- Foot of one post of a vehicle lift. It spreads the post's load on a concrete slab and holds it down.
- Datum: floor level, middle of the column's open front face.
- Column welded on top: 340 mm wide, reaching 220 mm back from the datum.
- An 8 mm gusset stands against each column side and runs back to 325 mm.
- A cable cover about 180 mm wide is welded on from 55 mm in front of the datum.
- Load: 33.4 kN, acting up to 1,080 mm in front of the datum.
- Fixing to the slab: 3/4 inch anchors, set from above with a spanner.
- Swinging arms sweep 22 mm above the floor. Swung aside, they lie from 12 mm in front of the datum, starting 240 mm out from the middle.
- Indoors, wet floor with road salt.
- 1,000 a year.

The load tips the post forwards, so the plate needs a nose in front and its anchors far back. It is laser-cut from 20 mm S355, which leaves 2 mm under the arms, and is coated together with the column.

The nose reaches 120 mm forward. Two anchors sit 318 mm behind the datum and 160 mm apart. Four more stand on 260 × 500 mm, outside the column and clear of the arms. Tipping about the nose, each rear anchor pulls 33.4 kN × 960 × 438 / 771,600 = 18 kN. I allow 27 kN, since the slab bears further back.

That pair bends the plate behind the column: 54 kN × 98 mm over 340 × 20 mm is 233 MPa, inside S355.

The front corners taper from 550 to 380 mm wide. Holes are 25 mm, which gives a 19 mm anchor room for drilling error. A 4 mm slit runs in from the edge to each hole as the laser's way in.

The model, in FreeCAD:

```python
"""Base plate."""

import FreeCAD as App
import Part
from FreeCAD import Vector

SPAN, OVERALL = 2921, 3607  # between the columns, over the bases
BASE_T, BASE_W, BASE_NOSE, BASE_REAR = 20, 550, 120, (SPAN - OVERALL) / 2
ANCHOR_D, ANCHOR_EDGE, ANCHOR_X, ANCHOR_Y, ANCHOR_MID, ANCHOR_SLIT = 25, 25, 260, 500, 160, 4  # for 3/4 inch slab anchors


def both_sides(*half):
    return [*half, *((a, -b) for a, b in reversed(half))]


rear_row = BASE_REAR + 2 * ANCHOR_EDGE
side_rows = both_sides((rear_row, ANCHOR_Y / 2), (rear_row + ANCHOR_X, ANCHOR_Y / 2))
rear = both_sides((BASE_REAR + ANCHOR_EDGE, ANCHOR_MID / 2))

outline = both_sides((BASE_REAR, BASE_W / 2), (-12, BASE_W / 2), (BASE_NOSE, 190), (BASE_NOSE, 130), (BASE_NOSE - 18, 130))
wire = Part.makePolygon([Vector(x, y, 0) for x, y in outline + outline[:1]])
plate = Part.Face(wire).extrude(Vector(0, 0, BASE_T))

cuts = [Part.makeCylinder(ANCHOR_D / 2, BASE_T, Vector(x, y, 0)) for x, y in side_rows + rear]
for x, y in side_rows:  # the cut runs in from the edge to each hole
    corner = Vector(x - ANCHOR_SLIT / 2, y / ANCHOR_Y * BASE_W - ANCHOR_EDGE, 0)
    cuts.append(Part.makeBox(ANCHOR_SLIT, 2 * ANCHOR_EDGE, BASE_T, corner))
for _, y in rear:
    corner = Vector(BASE_REAR - ANCHOR_EDGE, y - ANCHOR_SLIT / 2, 0)
    cuts.append(Part.makeBox(2 * ANCHOR_EDGE, ANCHOR_SLIT, BASE_T, corner))

for tool in cuts:
    plate = plate.cut(tool)

result = plate.removeSplitter()
Part.show(result)
```
